Design the chest wall of a tabletop robot, the panel that shows its two lamps and its buzzer. It stands between two level boards 28 mm apart and spans the body's full 100 mm width, and at each end it receives a 5 mm thick side wall, flush with the body's side, whose end stops 3 mm behind the chest's outer face. Measured from the middle of the lower edge, two 5 mm LEDs sit at x = ±25.5, 14.5 mm up; each has a flange 5.8 mm across and 1 mm thick, goes in from behind and must show its dome in front. A 12 mm round buzzer is glued to the outside at x = 0, 14.5 mm up, with two 4 mm pins one above the other, 6.5 mm apart, that need wires from inside. The wall helps to carry 50 N from above, indoors. Fifty a year, worked from one face.

The chest is 5 mm plywood, routed with its inside up, because everything that needs depth is on that side and the front needs no second set-up.

A rebate 5 mm wide and 2 mm deep at each end takes the side wall and leaves the 3 mm in front of it. The side's end grain is hidden and the wall finds its own place for gluing.

Each lamp has a 5.1 mm hole with a 6.2 mm seat, 2.5 mm deep, from inside. The flange stops on the seat, so both lamps stand out equally. Without the seat, the flange would rest on the inner face and the dome would show 2.5 mm less.

The buzzer's pins are shorter than the wall is thick, so their wires must come to them inside the wall. One slot, 3 mm wide, takes both pins. It runs from the lower edge to 19.5 mm up, and its top end stays hidden, as the buzzer reaches to 20.5 mm.

The part in build123d (millimetres):

```python
"""Middle front."""

from build123d import *

WIDTH = 100
PLY = 5
LEG = 6.5  # width and height of a leg
BASE_H = 28
MIDDLE_H = 28
CORNER_R = 1.2  # inside corners keep the cutter's round
MIDDLE_Z = BASE_H + PLY
REBATE = 2
CHEST_Z, LED_PITCH = 47.5, 51
LED_HOLE = 5.1  # 5 mm (T-1 3/4) lamp
LED_SEAT_D, LED_SEAT_DEPTH = 6.2, 2.5
LEAD_SLOT = 3
LEAD_SLOT_RISE = 5  # above the buzzer's centre
LED_SPOTS = [(side * LED_PITCH / 2, CHEST_Z - MIDDLE_Z) for side in (-1, 1)]
UPRIGHT = (Align.CENTER, Align.MIN)


def front_blank(height, legs=False):
    """A full-width wall, inside up, with a rebate for each side wall."""
    with BuildPart() as wall:
        with BuildSketch() as outline:
            Rectangle(WIDTH, height, align=UPRIGHT)
            if legs:
                Rectangle(WIDTH - 2 * LEG, LEG, align=UPRIGHT, mode=Mode.SUBTRACT)
                fillet(outline.vertices().group_by(Axis.Y)[1], CORNER_R)
        extrude(amount=PLY)
        with BuildSketch(Plane.XY.offset(PLY)):
            with GridLocations(WIDTH - PLY, 0, 2, 1):
                Rectangle(PLY, height, align=UPRIGHT)
        extrude(amount=-REBATE, mode=Mode.SUBTRACT)
    return wall.part


with BuildPart() as wall:
    add(front_blank(MIDDLE_H))
    with Locations(*[(x, y, PLY) for x, y in LED_SPOTS]):
        CounterBoreHole(LED_HOLE / 2, LED_SEAT_D / 2, LED_SEAT_DEPTH)
    with BuildSketch():
        SlotOverall(2 * (CHEST_Z - MIDDLE_Z + LEAD_SLOT_RISE), LEAD_SLOT, rotation=90)
    extrude(amount=PLY, mode=Mode.SUBTRACT)

result = wall.part
```
